The blades of a drone's propeller fold by hand and must stay where they are put. One of these parts lies on each side of a blade's root and gives it friction.

- The root is 16 mm thick and about 55 mm across its faces.
- It turns on a steel sleeve, 17.95 mm outside.
- The hub's two clamps stand 22 mm apart.
- A disc spring, 35.5 mm across, shares that space. Fitted, it is 1.4 mm high and presses with 700 N.
- Wanted: about 5 N m of friction per blade, smooth and without grease.
- Rain, dust and crop chemicals reach it.
- 16,000 a year.

Friction has to be steady and dry, which suits acetal: it slides without grease and hardly swells in water. A plain ring is enough, moulded with its gate at the rim so that both faces stay flat.

The stack sets the thickness: (22 - 16 - 1.4) / 2 = 2.3 mm. The 18.3 mm bore runs free on the sleeve. The outside is 48 mm, inside the edge of the root's face and well outside the spring's rim.

Spread evenly over 1546 mm², the 700 N would press with only 0.45 MPa. Under the spring's narrow rim it spreads to each side only about as far as the washer is thick: over a ring 4.6 mm wide, π × 35.5 × 4.6 = 513 mm², it presses with about 1.4 MPa. That is still low for acetal, so wear should be slow. The mean friction radius is 17.7 mm. With a coefficient of 0.2, two faces give 2 × 700 × 0.2 × 0.0177 = 5 N m. The coefficient is to be tested with wet and dusty washers.

CAD program (CadQuery, mm):

```python
"""Blade friction washer."""

import cadquery as cq

HUB_T = 9
HUB_H = 20
ROOT_R, ROOT_T, SLEEVE_D = 28, 16, 18
DISC_SPRING_H = 1.4
SHIM_T = HUB_H - HUB_T - (ROOT_T + DISC_SPRING_H) / 2


def ring(d0, d1, z0, z1):
    return (
        cq.Workplane("XY")
        .workplane(offset=z0)
        .circle(d1 / 2)
        .circle(d0 / 2)
        .extrude(z1 - z0)
    )


SHIM = (SLEEVE_D + 0.3, 2 * ROOT_R - 8)

result = ring(*SHIM, 0, SHIM_T)
```
